This closes the top of a pneumatic tool-release cylinder and admits cleaning air at up to 7 bar. Z 0 is the plate it stands on, with eight M3 threads on a 53 mm circle and a 42 x 1.5 O-ring.

On the axis, the piston rod's tip is 7.86 mm in diameter and carries a 5.5 x 1.5 O-ring centred at Z 25.7. At rest it must shut off the air; by the time it has moved 3 mm down, air must flow past it. Full travel is 9.5 mm down. A 39 mm disc on the rod has its top at Z 27 at rest, with an 18 mm hollow open upward from Z 18.5. An M8 x 1 switch, 30 mm long, must look down at that disc from 0.5 mm. The air fitting is G1/8 with a 13 mm hexagon.

A neighbouring box leaves a 62 mm circle up to Z 28.85, then 50 mm. 400 a year.

Everything but the switch and the screws lies on one axis, so I turn the cap from 6061-T6 and then drill and tap it.

A boss hangs from the roof into the disc's hollow and ends at Z 23. Its 8 mm reamed bore is the valve seat for the rod's O-ring. With a 0.7 mm lead-in, the seal opens within 2.7 mm of travel and re-enters uncut. The G1/8 port sits directly above.

The roof is 9 mm thick to give port and switch enough thread. The switch is 15.5 mm off the axis, which leaves room for its nut beside the fitting and keeps it over the disc's rim. The 41 mm chamber clears the disc by 1 mm all round.

At 7 bar the lid force is about 1.1 kN, or 140 N for each of eight M3 screws in the 60 mm flange. The body is 47 mm across, inside the box's 50 mm.

The part in build123d (millimetres):

```python
"""Cap."""

from collections import namedtuple
from math import cos, dist, radians, sin
from build123d import *

Holes = namedtuple("Holes", "name kind face level places d depth pitch", defaults=[0])
Section = namedtuple("Section", "outside inside")
DOWN = (Align.CENTER, Align.CENTER, Align.MAX)
CENTRE = [(0, 0)]


def polar(radius, *angles):
    return [(radius * cos(radians(a)), radius * sin(radians(a))) for a in angles]


PORT_D, PORT_PITCH = 9.73, 0.907
SEAT_DEPTH = 1.15
M3_HOLE = 3.4
VALVE_D = 8
CAP_R, CAP_H, CAP_FLANGE_R, CAP_FLANGE_T, CAP_SENSOR = 23.5, 39, 30, 4, (0, -15.5)
CAP_ROOF, CAP_ROOM_R, CAP_BOSS_R, CAP_BOSS_Z, CAP_PORT_DEPTH, VALVE_LEAD_IN = 9, 20.5, 8, 23, 8.5, 0.7
CAP_SCREWS = polar(26.5, *range(0, 360, 45))
CAP = Section([(CAP_FLANGE_R, 0, 0.3), (CAP_FLANGE_R, CAP_FLANGE_T, 0.3), (CAP_R, CAP_FLANGE_T), (CAP_R, CAP_H, 0.5)],
              [(22.5, 0), (22.5, SEAT_DEPTH), (CAP_ROOM_R, SEAT_DEPTH), (CAP_ROOM_R, CAP_H - CAP_ROOF), (CAP_BOSS_R, CAP_H - CAP_ROOF),
               (CAP_BOSS_R, CAP_BOSS_Z), (VALVE_D / 2, CAP_BOSS_Z, VALVE_LEAD_IN), (VALVE_D / 2, CAP_H)])
CAP_HOLES = [Holes("cap screws", "drill", "-Z", 0, CAP_SCREWS, M3_HOLE, CAP_FLANGE_T),
             Holes("valve bore", "ream", "-Z", CAP_BOSS_Z, CENTRE, VALVE_D, 6),
             Holes("cleaning air port", "tap", "+Z", CAP_H, CENTRE, PORT_D, CAP_PORT_DEPTH, PORT_PITCH),
             Holes("sensor", "tap", "+Z", CAP_H, [CAP_SENSOR], 8, CAP_ROOF, 1)]


def chamfered(chain, side):
    """The corners of an outside (side 1) or a bore (side -1), with the chamfers worked in."""
    ends = [(chain[0][0] - side, chain[0][1]), *chain, (chain[-1][0] - side, chain[-1][1])]
    points = []
    for before, (r, z, *size), after in zip(ends, chain, ends[2:]):
        for to_r, to_z, *_ in (before, after) if size else ():
            share = size[0] / dist((r, z), (to_r, to_z))
            points.append((r + (to_r - r) * share, z + (to_z - z) * share))
        if not size:
            points.append((r, z))
    return points


def turned(outside, inside):
    with BuildPart() as body:
        with BuildSketch(Plane.XZ):
            Polygon(*chamfered(outside, 1), *chamfered(inside, -1)[::-1], align=None)
        revolve(axis=Axis.Z)
    return body.part


def mouths(row):
    """A plane at the mouth of each hole of a row, facing out of the metal."""
    axis = "XYZ".index(row.face[1])
    normal = [float(row.face[0] + "1") * (k == axis) for k in range(3)]
    return [Plane((*place[:axis], row.level, *place[axis:]), z_dir=normal) for place in row.places]


def pilot(row):
    """Diameter and depth of the drill that goes before a tap or reamer."""
    return round(row.d - (row.pitch or 0.2), 1), row.depth + (3 * row.pitch or 1)


def drill(rows):
    for row in rows:
        with Locations(*mouths(row)):
            Cylinder(row.d / 2, row.depth, align=DOWN, mode=Mode.SUBTRACT)
            if row.kind in ("tap", "ream"):
                Cylinder(pilot(row)[0] / 2, pilot(row)[1], align=DOWN, mode=Mode.SUBTRACT)


section = CAP
holes = CAP_HOLES

with BuildPart() as body:
    add(turned(*section))
    drill(holes)

result = body.part
```
